Design the bracket that hangs a syringe pump's motor behind the pump's plate.

Datum: the plate's back face, at mid-width, on the line of two M4 threads 54 mm apart.

The motor stands upright with its screw pointing up, its axis 27 mm behind the plate. It is 42.3 mm square with a 22 mm pilot 2 mm high and four M3 threads on a 31 mm square. Its mounting face must lie 17 mm above the datum line. The pump's slide comes down to 36 mm above that line. Its guide block reaches lower, to 26 mm above the line, 3 to 14 mm behind the plate and 12 to 52 mm to one side of mid-width. The block's rail, 24 mm wide and 8.5 mm high, lies on the plate 32 mm to that side and ends 24 mm above the line.

In normal work the screw pushes with 80 N; stalled, it can reach 174 N, along its axis. The cabinet is dry. 300 a year.

A right angle joins a vertical plate to a horizontal motor face, and angle profile already has that shape. I saw 68 mm from a 50 x 30 x 5 mm section in 6063, then mill and drill it.

The 50 mm leg is the shelf. The motor hangs under it, its pilot in a 22.2 mm hole, with the M3 heads on top; the shelf's upper face is 22 mm above the datum line, so the slide stays 11 mm above the screw heads. Its guide block is the tight spot: at the bottom of its travel it is 1 mm above one M3 head, which is 3 mm high. The rail ends 2 mm above the shelf. The 30 mm leg lies against the plate, and the motor clears it by 0.85 mm.

At 68 mm long the angle is wider than the motor, so the M4 heads sit beside the motor's body rather than behind it.

Stall force acts 24.5 mm from the middle of the upright leg: 174 x 24.5 = 4,260 N mm. Across its two screw holes that leg keeps 59 x 5 mm, a modulus of 246 mm³, so the stress is about 17 MPa, and 5 mm is enough without a gusset.

The part in OpenSCAD (millimetres):

```openscad
// Motor angle. The origin is on the plate's back face at mid-width, level with the
// shelf's upper face, 22 mm above the datum line; z points up, and the motor lies towards -x.

$fn = 96;

CLEAR_M3 = 3.4;
CLEAR_M4 = 4.5;
NEMA17 = [42.3, 31, 22];  // face, hole pitch, pilot
PLATE_BACK = -15;
PUMP_SCREW = -42;
ANGLE = [50, 30, 5, 68];

w = ANGLE[0];
h = ANGLE[1];
t = ANGLE[2];
length = ANGLE[3];

motor_x = PUMP_SCREW - PLATE_BACK;
angle_screw_pitch = 54;
angle_screw_z = -22;
eps = 0.01;

// Hole down through the shelf
module shelf_hole(d, x, y) {
    translate([x, y, -t - eps])
        cylinder(d = d, h = t + 2 * eps);
}

// Hole through the upright leg
module leg_hole(d, y, z) {
    translate([-t - eps, y, z])
        rotate([0, 90, 0])
            cylinder(d = d, h = t + 2 * eps);
}

difference() {
    rotate([90, 0, 0])
        linear_extrude(height = length, center = true)
            polygon([[0, 0], [-w, 0], [-w, -t], [-t, -t], [-t, -h], [0, -h]]);

    // Motor pilot
    shelf_hole(NEMA17[2] + 0.2, motor_x, 0);

    // Pump motor screws
    for (i = [-1, 1], j = [-1, 1])
        shelf_hole(CLEAR_M3, motor_x + i * NEMA17[1] / 2, j * NEMA17[1] / 2);

    // Angle screws
    for (s = [-1, 1])
        leg_hole(CLEAR_M4, s * angle_screw_pitch / 2, angle_screw_z);
}
```
